A laboratory pump clamps two glass syringe barrels side by side into 90° vees with one steel bar, and four cushions in that bar, 4,000 a year, keep the metal off the glass. Each cushion sits in a 5.5 mm hole through the 2 mm bar, on a flat 9.7 mm wide between two bends, and must stay there when users turn the bar over: one side presses barrels of 21 to 30 mm, with the bar coming down to 5.45 mm above the top of a 21 mm barrel, and the other side presses barrels from 5 mm up to 21 mm. Tightening the bar's M6 knob to 250 N·mm puts about 250 / (0.2 × 6) / 4 = 52 N on each cushion, in rooms of 4 to 40 °C with liquid spills and wiping with 70% ethanol.

Both sides of the bar have to press on glass, so the pad is a button with a cushion at each end. The lower one is 6 mm high. Over a 21 mm barrel the bar leaves 5.45 mm, so the rubber is still squeezed by 0.55 mm. Its 9.5 mm diameter just fits the 9.7 mm flat; a wider pad would ride on the bends.

A 5.5 mm neck fills the hole, and an 8 mm dome, 3 mm high, holds the pad in without glue. With the bar turned over, the dome presses the small barrels. A 3 mm bore runs up from below and stops under the dome, so a blunt rod can push the dome through the hole while the neck stretches and thins.

EPDM withstands water and ethanol. The neck is an undercut, so the mould parts in a plane through the pad's axis, and a sliding pin forms the bore.

The model, in OpenSCAD:

```openscad
// Clamp pad.

$fn = 96;

PLATE = 2;
PAD_D = 9.5;
PAD_H = 6;
PAD_NECK = 5.5;
PAD_BORE = 3;
DOME_D = 8;
DOME_H = 3;
PAD_FILLET = 1.5;

DOME_R = (pow(DOME_D / 2, 2) + pow(DOME_H, 2)) / (2 * DOME_H);
DOME_ANGLE = asin(DOME_D / 2 / DOME_R);
ARC_STEPS = 24;

module pad_profile() {
    fillet_arc = [for (i = [0 : ARC_STEPS])
        let (a = -90 + 90 * i / ARC_STEPS)
        [PAD_D / 2 - PAD_FILLET + PAD_FILLET * cos(a),
         -PAD_H + PAD_FILLET + PAD_FILLET * sin(a)]];

    // from the rim of the dome up to its top on the axis
    dome_arc = [for (i = [0 : ARC_STEPS])
        let (a = DOME_ANGLE * (1 - i / ARC_STEPS))
        [DOME_R * sin(a), PLATE + DOME_H - DOME_R + DOME_R * cos(a)]];

    polygon(concat(
        [[0, PLATE], [PAD_BORE / 2, PLATE], [PAD_BORE / 2, -PAD_H]],
        fillet_arc,
        [[PAD_D / 2, 0], [PAD_NECK / 2, 0], [PAD_NECK / 2, PLATE]],
        dome_arc
    ));
}

module pad() {
    rotate_extrude() pad_profile();
}

pad();
```
